A 3 mm steel crankshaft turns at 80 rpm in a toy's plastic gearbox, and each end needs a bearing.

Distances from the shaft's middle:
- The housing's bore is 5.12 mm across, from 14.5 to 17.1 mm.
- A recess follows, 7.2 mm across with two flats 6 mm apart, out to the housing's face at 18 mm.
- The crank's inner face turns at 18.3 mm and must not rub on the housing.
- Radial load: up to 30 N when the drive is overloaded.
- The bearing must not turn in its seat. It is pushed in by hand from outside.
- Greased once, never serviced.
- Two per toy, 400,000 a year.

Steel running straight in the housing's plastic would wear the bore, and the gears would drift apart. A separate acetal bush costs little and slides well on steel. At 30 N it bears 30/(3 × 3.45) = 3 MPa, at π × 3 × 80/60 = 12.6 mm/s. That is a light duty for acetal.

The bore is 3.15 mm, which leaves room for grease. The body is 5 mm across and drops into its seat by hand.

The flange does three jobs. Its two flats, 5.8 mm apart, stop the bush from turning. Its face stands at 18.15 mm, just proud of the housing, so the crank rubs on acetal. The crank in turn keeps the bush from coming out, so it needs no press fit.

A third, smaller flat on the flange is for the gate: the stub left there stays clear of the recess.

The part in OpenSCAD (millimetres):

```openscad
/* Shaft bush. Its flange is shut in between the case and the crank, and its flats keep it from turning. */

$fn = 96;
eps = 0.01;

PIN_PLAY = 0.15;
SHAFT_D = 3;
BUSH_D = 5;
BUSH_FLANGE = 7;
BUSH_FLATS = 5.8;
BUSH_SEAT = 17.1;
BUSH_END = 14.5;
BUSH_GATE_FLAT = 3;  // from the axis: it keeps the stub of the gate off the seat
CRANK_Z = [18.3, 21.8];

face = CRANK_Z[0] - 0.15;


// A hole up through z0 to z1, with a lead-in at its mouth at z0.
module bore(d, z0, z1, lead = 0.3) {
    rotate_extrude()
        polygon([
            [0, z0 - eps],
            [d / 2 + lead + eps, z0 - eps],
            [d / 2, z0 + lead],
            [d / 2, z1 + eps],
            [0, z1 + eps]
        ]);
}

// A pin of diameter d, from its chamfered tip up into the body at its root.
module dowel(d, root, tip, lead = 0.3) {
    rotate_extrude()
        polygon([
            [0, tip],
            [d / 2 - lead, tip],
            [d / 2, tip + lead],
            [d / 2, root + eps],
            [0, root + eps]
        ]);
}

// A round with two flats, and a third for the gate.
module flange() {
    translate([0, 0, BUSH_SEAT])
        linear_extrude(face - BUSH_SEAT)
            intersection() {
                circle(d = BUSH_FLANGE);
                translate([-BUSH_FLATS / 2, -BUSH_FLANGE])
                    square([BUSH_FLATS, BUSH_FLANGE + BUSH_GATE_FLAT]);
            }
}

module bush() {
    difference() {
        union() {
            flange();
            dowel(BUSH_D, BUSH_SEAT, BUSH_END);
        }
        bore(SHAFT_D + PIN_PLAY, BUSH_END, face, 0.2);
    }
}

bush();
```
